- Links the shoulder and elbow of a floor-mounted robot arm, from one side only.
- Datum: shoulder axis and the output face of the shoulder reducer, which looks outward.
- Shoulder output: 160 mm across, twelve M10 threads on a 130 mm circle. The reducer's fixed 186 mm body ends 6 mm behind the face, its 222 mm flange 30 mm behind.
- Elbow output: parallel axis 650 mm away, face 6 mm further out, 108 mm across, nine M10 threads on 84 mm. This reducer's fixed 128 mm body ends 6 mm behind its face, its 159 mm flange 30 mm behind.
- Peak torque: 1,960 N m at the shoulder, 800 N m at the elbow.
- Must meet rubber pads on the turret, 144 mm from the shoulder axis, at −97° and +72° of swing; blow about 47 kN.
- Carries the elbow's stop block, centred 119 mm from the elbow axis, and a 21 mm cable conduit along its outer side.
- Every kilogram loads the shoulder motor. 500 a year.

A closed box resists both the bending and the twist of a one-sided arm, so this is a sand casting over one core, in A356 brought to T6. The beam is 57 mm deep with 9 mm walls and narrows from 168 to about 132 mm. At the waist the section modulus is roughly 75 cm³ with its rounded corners, so the full 1,960 N m gives about 26 MPa. A blow on the turret's pads is harder: their faces lean 23° from the radius, so 47 kN has a lever of 133 mm and makes 6,200 N m, and even all of that at the waist gives about 83 MPa against a yield of 165.

Each hub has a 15 mm floor clamped to its reducer by M10 screws on washers. At 35 kN each and a friction of 0.15 they hold 4,100 N m at the shoulder and 1,980 at the elbow. A dowel fixes the angle. Openings of 156 and 110 mm in the outer face let the screws in.

Two cast ears meet the turret's pads. A solid boss inside the box backs the elbow stop's screws and dowels, and three raised pads carry the conduit clips.

The model, in build123d:

```python
"""Upper arm: origin on the shoulder axis, z toward the elbow, y outward; the shoulder reducer's output face lies at y = 72."""

import math
from collections import namedtuple
from functools import cache
from build123d import *

X, Y, Z = Vector(1, 0, 0), Vector(0, 1, 0), Vector(0, 0, 1)
Holes = namedtuple("Holes", "at out d depth pitch through head ream", defaults=(0, False, None, False))  # head: counterbore (d, height above at)
Seat = namedtuple("Seat", "at out steps island", defaults=(0,))  # a stepped bore: (diameter, depth below at), each step but a spot face with a lead-in
Flat = namedtuple("Flat", "at out w h r high island", defaults=(0,))  # a milled face; island: a spigot left standing on it
PITCH = {3: 0.5, 4: 0.7, 5: 0.8, 6: 1, 8: 1.25, 10: 1.5}
CLEARANCE = {3: 3.4, 4: 4.5, 5: 5.5, 6: 6.6, 8: 9, 10: 11, 16: 18}
LEAD_IN, DRAFT, STOCK, SPOT_FACE = 0.5, 1.2, 3, 2
DOWEL = (10, 28)
DOWEL_FIT = 0.02
ZERO_PIN = 8  # with axis 1, 2 or 3 at zero, a gauge pin passes a reamed hole of one link into one of the other


def facing(at, out):
    """The plane through at that looks along out."""
    return Plane(origin=at, x_dir=Y if abs(out.X) > 0.01 else X, z_dir=out)


def polar(r, angle):
    return r * math.cos(math.radians(angle)), r * math.sin(math.radians(angle))


def bolt_circle(at, out, d, count, start=0):
    return [facing(at, out).from_local_coords(polar(d / 2, start + 360 * k / count)) for k in range(count)]


def tapped(at, out, size, depth, through=False, pitch=None):
    return Holes([Vector(p) for p in at], out, size, depth, pitch or PITCH[size], through)


def clear(at, out, size, depth, head=None):
    return Holes([Vector(p) for p in at], out, CLEARANCE[size], depth, through=True, head=head)


def reamed(at, out, d, depth, through=False):
    return Holes([Vector(p) for p in at], out, d, depth, through=through, ream=True)


SHOULDER_OUT = 192
SHOULDER_UP = 488
UPPER_ARM = 650
Cycloid = namedtuple("Cycloid", "od flange pcd count screw spigot depth body carrier face out_pcd out_count out_screw bore")
RV_2 = Cycloid(222, 20, 206, 16, 8, 190, 20, 186, 160, 50, 130, 12, 10, 44)
RV_3 = Cycloid(159, 18, 145, 16, 6, 130, 20, 128, 108, 48, 84, 9, 10, 38)


def between_screws(unit, at, out, gap=0):
    """The place on a carrier's bolt circle half way between two screws."""
    return bolt_circle(at, out, unit.out_pcd, 1, (gap + 0.5) * 360 / unit.out_count)


Clip = namedtuple("Clip", "d screw end run arc")  # a P-clip: from the bundle to its screw and to its legs' end; the lining's straight and its arc
ARM_CLIP = Clip(21, 20, 27.5, 8.6, 298)
CORNERS = [(1, 1), (-1, 1), (-1, -1), (1, -1)]
SHOULDER_PAD = (28, 28, 13, 20)
SMALL_PAD = (26, 22, 12, 14)
RANGE_2 = (-95, 70)
OVERRUN = 2
STOP_DOWEL = DOWEL[1] / 2 + 0.5


def pad_threads(r, half, z, pad, lean=0):
    """Two threads in each end of an arc-shaped block; lean: by how much its ends are turned from the radius."""
    return {name: tapped([Vector(*polar(r, hand * half), z) + polar(i * pad[2] / 2, hand * (half + lean)) for i in (-1, 1)], Vector(*polar(1, hand * (half + lean + 90))), 4, 9)
            for name, hand in (("pads", -1), ("far_pads", 1))}


def moved_to(place, holes, z=0):
    return [(place * Pos(p.X, p.Y, z)).position for p in holes.at]


STOP_2_R = 144
STOP_2_HALF = 24
STOP_2_LEAN = 23
STOP_2_ANGLE = 257
STOP_3_R = 119
STOP_3_H = 24
STOP_3_HALF = 28
STOP_3_ANGLE = 21
STOP_3_SCREWS = (-12, 2)
STOP_3_DOWELS, STOP_3_PLAY = (-19, -5), 0.2  # two keep the block from turning; the play takes up the scatter of the arm's jig
STOP_3 = dict(
    screws=clear([(*polar(STOP_3_R, a), 15) for a in STOP_3_SCREWS], Z, 8, 15, (14, 9)),
    dowels=Holes([Vector(*polar(STOP_3_R, a)) for a in STOP_3_DOWELS], -Z, DOWEL[0] + STOP_3_PLAY, STOP_DOWEL),
    **pad_threads(STOP_3_R, STOP_3_HALF, STOP_3_H / 2, SMALL_PAD))
RV_2_Y = 22
TAIL_LUG = (-73, 532, 42, 18)
SHOULDER = Vector(-SHOULDER_OUT, 0, SHOULDER_UP)
ZERO_2 = Vector(TAIL_LUG[0] + 10, 0, TAIL_LUG[1]) - SHOULDER
ARM_NEAR = 82
ARM_MID = 111
ARM_FAR = 139
ARM_WALL = 9
ARM_EDGE = 22
COVER_Y = 143
ARM_SIDE, ARM_ENDS = [(84, 140, 300), (66, 380, 1200), (67, 570, 50)], (116, 84)
HUB_2_Y, HUB_3_Y, RV_3_Y, HUB_WALL = 44, 57, 30, 15
HUB_2 = [(0, HUB_2_Y - STOCK), (119, HUB_2_Y - STOCK), (121, ARM_MID), (120, 140, 22), (95, 140), (94, COVER_Y + STOCK), (0, COVER_Y + STOCK)]
HUB_3 = [(0, HUB_3_Y - STOCK), (87, HUB_3_Y - STOCK), (88.5, ARM_MID), (87.5, 140, 12), (72, 140), (71, COVER_Y + STOCK), (0, COVER_Y + STOCK)]
ARM_MOUTHS, ARM_COVERS, COVER_RIM = (156, 110), (186, 140), 7
RIM_FEED = [(85, 132), (97, 126, 12), (111, 108), (111, 132)]  # the shoulder's wall is padded inside to feed the cover's rim
EAR_Y, EAR_FLANK = HUB_2_Y + 1, round(polar(STOP_2_R, STOP_2_LEAN)[1]) - SHOULDER_PAD[3] + 1
ARM_EARS = [(STOP_2_ANGLE - STOP_2_HALF - STOP_2_LEAN + RANGE_2[0] - OVERRUN, [(100, EAR_FLANK), (100, -14), (116, -14), (156, EAR_FLANK, 5)]),
            (STOP_2_ANGLE + STOP_2_HALF + STOP_2_LEAN + RANGE_2[1] + OVERRUN, [(100, -EAR_FLANK), (150, -EAR_FLANK, 3), (150, 20, 10), (100, 44)])]
EAR_HOLE = Plane.XZ.from_local_coords(polar(132, ARM_EARS[0][0] + 10))
ZERO_3, ZERO_3_LUG = Vector(-102, 0, -26), [(-66, -46), (-113, -38, 9), (-116, -18, 9), (-78, 2)]  # a lug on each link
CLIP_Y, CLIP_PLACES, GATE_PAD = 150, (176, 298, 420), -121.5
CARRIER_2_Y, CARRIER_3_Y, STOP_3_Y = RV_2_Y + RV_2.face, RV_3_Y + RV_3.face, 80
ARM_SEAT_PLAY = 0.1  # the gantry holds 0.05: its seats only guide the carriers in, which dowels and screws fix
STOP_3_AT = Pos(0, STOP_3_Y, UPPER_ARM) * Rot(90, 0, 0) * Rot(0, 0, STOP_3_ANGLE - 90)
STOP_3_PAD = [(-30, 513, 8), (58, 513, 8), (58, 590), (-30, 590)]
ARM = dict(
    hub_2=Flat((0, HUB_2_Y, 0), -Y, 244, 244, 122, STOCK),
    carrier_2=Seat((0, HUB_2_Y, 0), -Y, [(RV_2.od + 3, 9), (RV_2.body + 5, 24), (RV_2.carrier + ARM_SEAT_PLAY, CARRIER_2_Y - HUB_2_Y)]),
    dowel_2=reamed(between_screws(RV_2, (0, CARRIER_2_Y, 0), Y), -Y, DOWEL[0] - DOWEL_FIT, 11),
    top_ear=tapped([EAR_HOLE + Y * EAR_Y], -Y, 8, 14),
    zero_2=reamed([ZERO_2 + Y * EAR_Y], -Y, ZERO_PIN, 14),
    hub_3=Flat((0, HUB_3_Y, UPPER_ARM), -Y, 184, 184, 92, STOCK),
    carrier_3=Seat((0, HUB_3_Y, UPPER_ARM), -Y, [(RV_3.body + 6, 17), (RV_3.carrier + ARM_SEAT_PLAY, CARRIER_3_Y - HUB_3_Y)]),
    dowel_3=reamed(between_screws(RV_3, (0, CARRIER_3_Y, UPPER_ARM), Y), -Y, DOWEL[0] - DOWEL_FIT, 11),
    zero_3=reamed([ZERO_3 + Vector(0, STOP_3_Y, UPPER_ARM)], -Y, ZERO_PIN, ARM_MID + 4 - STOP_3_Y, True),
    stop_screws=tapped(moved_to(STOP_3_AT, STOP_3["screws"]), -Y, 8, 17),
    stop_dowel=reamed(moved_to(STOP_3_AT, STOP_3["dowels"]), -Y, DOWEL[0] - DOWEL_FIT, STOP_DOWEL),
    grease_2=tapped([(0, CARRIER_2_Y + HUB_WALL, 0)], Y, 10, HUB_WALL + STOCK, True, 1),  # its plug seals on the milled floor
    grease_3=tapped([(0, CARRIER_3_Y + HUB_WALL, UPPER_ARM)], Y, 10, HUB_WALL + STOCK, True, 1),
    gate=Flat((0, ARM_MID, GATE_PAD), -Z, 50, 30, 1, STOCK),
    rim_2=Flat((0, COVER_Y, 0), Y, 200, 200, 100, STOCK),
    rim_3=Flat((0, COVER_Y, UPPER_ARM), Y, 154, 154, 77, STOCK),
    floor_2=Seat((0, CARRIER_2_Y + HUB_WALL + 2, 0), Y, [(152, 2)]),
    floor_3=Seat((0, CARRIER_3_Y + HUB_WALL + 2, UPPER_ARM), Y, [(106, 2)]),
    screws_2=clear(bolt_circle((0, CARRIER_2_Y + HUB_WALL, 0), Y, RV_2.out_pcd, RV_2.out_count), Y, RV_2.out_screw, HUB_WALL),  # 35 kN each, on washers: they hold 4100 N m
    screws_3=clear(bolt_circle((0, CARRIER_3_Y + HUB_WALL, UPPER_ARM), Y, RV_3.out_pcd, RV_3.out_count), Y, RV_3.out_screw, HUB_WALL),  # they hold 1980 N m
    cover_2=tapped(bolt_circle((0, COVER_Y, 0), Y, ARM_COVERS[0] - 2 * COVER_RIM, 6), Y, 4, 7.5),
    cover_3=tapped(bolt_circle((0, COVER_Y, UPPER_ARM), Y, ARM_COVERS[1] - 2 * COVER_RIM, 6), Y, 4, 7.5),
    **{f"clip pad {k + 1}": Flat((8, CLIP_Y, z), Y, 64, 40, 10, STOCK) for k, z in enumerate(CLIP_PLACES)},
    clips=tapped([(ARM_CLIP.screw, CLIP_Y, z) for z in CLIP_PLACES], Y, 6, 12))
CUT = Mode.SUBTRACT


def outline(corners):
    """A face inside corners (x, y, size): a positive size rounds the corner, a negative one chamfers it."""
    spots, edges, ends = [Vector(c[0], c[1]) for c in corners], [], []
    for k, corner in enumerate(corners):
        here, size = spots[k], corner[2] if len(corner) > 2 else 0
        back, on = (spots[k - 1] - here).normalized(), (spots[(k + 1) % len(spots)] - here).normalized()
        half = math.radians(back.get_angle(on)) / 2
        reach = size / math.tan(half) if size > 0 else -size
        ends.append((here + back * reach, here + on * reach, here + (back + on).normalized() * (size / math.sin(half) - size) if size > 0 else None))
    for k, (start, end, middle) in enumerate(ends):
        if (start - ends[k - 1][1]).length > 1e-5:
            edges.append(Edge.make_line(ends[k - 1][1], start))
        if (end - start).length > 1e-5:
            edges.append(Edge.make_line(start, end) if middle is None else Edge.make_three_point_arc(start, middle, end))
    return Face(Wire(edges))


def rect(w, h, r=0, at=(0, 0)):
    return [(at[0] + i * w / 2, at[1] + j * h / 2, r) for i, j in CORNERS]


def arc(centre, r, start, end):
    """Corners that run round a circle from one angle to another."""
    step = (end - start) / 3
    return [(centre[0] + x, centre[1] + y, r) for x, y in (polar(r / math.cos(math.radians(step / 2)), start + (k + 0.5) * step) for k in range(3))]


def side(y):
    """A sketch plane with the piece's x and z; it looks toward -y."""
    return Plane.XZ.offset(-y)


def turned(profile, at=(0, 0, 0), along=Z):
    """A profile of (radius, height) revolved."""
    return Solid.revolve(Plane.XZ * outline(profile), 360, Axis.Z).transform_shape(facing(at, along).reverse_transform)


def prism(corners, plane, height, slope=0, edge=0):
    """An outline extruded from a plane, with draft and a rounded far edge."""
    way = plane.z_dir * math.copysign(1, height)
    solid = Solid.extrude(plane * outline(corners), way * abs(height))
    if slope:
        solid = solid.draft([f for f in solid.faces() if abs(f.normal_at().dot(way)) < 0.5], Plane(plane.origin, z_dir=way), slope)
    return solid.fillet(edge, solid.faces().sort_by(Axis(plane.origin, way))[-1].edges()) if edge else solid


def parted(corners, plane, up, down, edge=0):
    """An outline drafted both ways from a parting plane."""
    return prism(corners, plane, up, DRAFT, edge).fuse(prism(corners, plane, -down, DRAFT, edge))


def blended(body, other, r):
    """Two solids joined, with a fillet along their meeting line."""
    joined = body.fuse(other)
    return joined.fillet(r, new_edges(body, other, combined=joined))


def ring(bore, d, low, high):
    return [(bore / 2, low), (d / 2, low), (d / 2, high), (bore / 2, high)]


def cutters(feature):
    """What the machine takes away for one feature."""
    if isinstance(feature, Flat):
        plane = facing(feature.at, feature.out)
        disc = feature.w == feature.h == 2 * feature.r
        room = Solid.make_cylinder(feature.r, feature.high + 0.5, plane) if disc else prism(rect(feature.w, feature.h, feature.r), plane, feature.high + 0.5)
        return [room.cut(Solid.make_cylinder(feature.island / 2, feature.high + 1, plane)) if feature.island else room]
    if isinstance(feature, Seat):
        profile, top = [], 0
        for d, depth in feature.steps:
            profile += [(d / 2 + LEAD_IN, -top), (d / 2, -top - LEAD_IN)] * (depth > SPOT_FACE) + [(d / 2, -depth)]
            top = depth
        return [turned([(feature.island / 2, 0.5), (profile[0][0], 0.5), *profile, (feature.island / 2, -top)], feature.at, feature.out)]
    r, depth = feature.d / 2, feature.depth + 0.5 * feature.through
    profile = [(0, feature.head[1] + 0.5), (feature.head[0] / 2, feature.head[1] + 0.5), (feature.head[0] / 2, 0), (r, 0)] if feature.head else [(0, 0.5), (r, 0.5)]
    profile += [(r, -depth)]
    if feature.pitch and not feature.through:  # the tap drill runs on by two pitches
        core, depth = r - feature.pitch / 2, depth + 2 * feature.pitch
        profile += [(core, -feature.depth), (core, -depth)]
    hole = turned(profile + [(0, -depth)])
    return [hole.moved(facing(p, feature.out).location) for p in feature.at]


def machine(features):
    """Cuts a piece's faces and seats, then its holes."""
    for feature in features.values():
        if not isinstance(feature, Holes):
            add(cutters(feature), mode=CUT)
    add([tool for feature in features.values() if isinstance(feature, Holes) for tool in cutters(feature)], mode=CUT)


def arm_outline(inset):
    right = [(x - inset, z, r) for x, z, r in ARM_SIDE]
    low, high = ARM_ENDS[0] - inset, ARM_ENDS[1] - inset
    leave = math.degrees(math.atan2(right[0][1], right[0][0]) - math.acos(low / math.hypot(*right[0][:2])))
    x, z = right[-1][0], right[-1][1] - UPPER_ARM
    meet = math.degrees(math.atan2(z, x) + math.acos(high / math.hypot(x, z)))
    return arc((0, 0), low, -180 - leave, leave) + right + arc((0, UPPER_ARM), high, meet, 180 - meet) + [(-x, z, r) for x, z, r in right[::-1]]


@cache
def arm_skin():
    with BuildPart() as skin:
        beam = parted(arm_outline(0), side(ARM_MID), ARM_MID - ARM_NEAR, ARM_FAR - ARM_MID, ARM_EDGE)
        add(blended(blended(beam, turned(HUB_2, (0, 0, 0), Y), 12), turned(HUB_3, (0, 0, UPPER_ARM), Y), 12))
        add(parted(rect(30, 12, 0, (0, GATE_PAD + 3)), side(ARM_MID), 9, 9))  # the gate
        add(prism(STOP_3_PAD, side(ARM_MID - 8), ARM_MID - 8 - STOP_3_Y, DRAFT))
        add([parted(ear, side(ARM_MID), ARM_MID - EAR_Y, 4).rotate(Axis.Y, -angle) for angle, ear in ARM_EARS])
        add(parted(ZERO_3_LUG, side(ARM_MID), ARM_MID - STOP_3_Y, 4).translate(Z * UPPER_ARM))
        add([prism(rect(48, 24, 6, (8, z)), side(ARM_FAR - 1), ARM_FAR - 1 - CLIP_Y - STOCK, 3) for z in CLIP_PLACES])
        add(turned([(0, 40), (93, 40), (92, 65), (77, 65), (76.5, CARRIER_2_Y - STOCK), (0, CARRIER_2_Y - STOCK)], (0, 0, 0), Y), mode=CUT)
        add(turned([(0, 53), (64, 53), (63, 71), (51, 71), (50.5, CARRIER_3_Y - STOCK), (0, CARRIER_3_Y - STOCK)], (0, 0, UPPER_ARM), Y), mode=CUT)
    return skin.part


@cache
def arm_room():
    with BuildPart() as room:
        add(parted(arm_outline(ARM_WALL), side(ARM_MID), ARM_MID - ARM_NEAR - ARM_WALL, ARM_FAR - ARM_MID - ARM_WALL, ARM_EDGE - ARM_WALL))
        add(turned(ring(0, 190, ARM_NEAR, CARRIER_3_Y + HUB_WALL + 2), (0, 0, UPPER_ARM), Y), mode=CUT)
        add(prism(rect(84, 50, 10, (31, 540)), side(ARM_NEAR), -24, 3, 4), mode=CUT)  # boss behind the stop's screws and dowels
        add(turned(RIM_FEED, (0, 0, 0), Y), mode=CUT)
        for z, d, floor in zip((0, UPPER_ARM), ARM_MOUTHS, (CARRIER_2_Y, CARRIER_3_Y)):
            add(turned(ring(0, d, floor + HUB_WALL + 2, COVER_Y + STOCK), (0, 0, z), Y))
    return room.part


@cache
def make_upper_arm():
    with BuildPart() as arm:
        add(arm_skin())
        add(arm_room(), mode=CUT)
        machine(ARM)
    return arm.part


result = make_upper_arm()
```
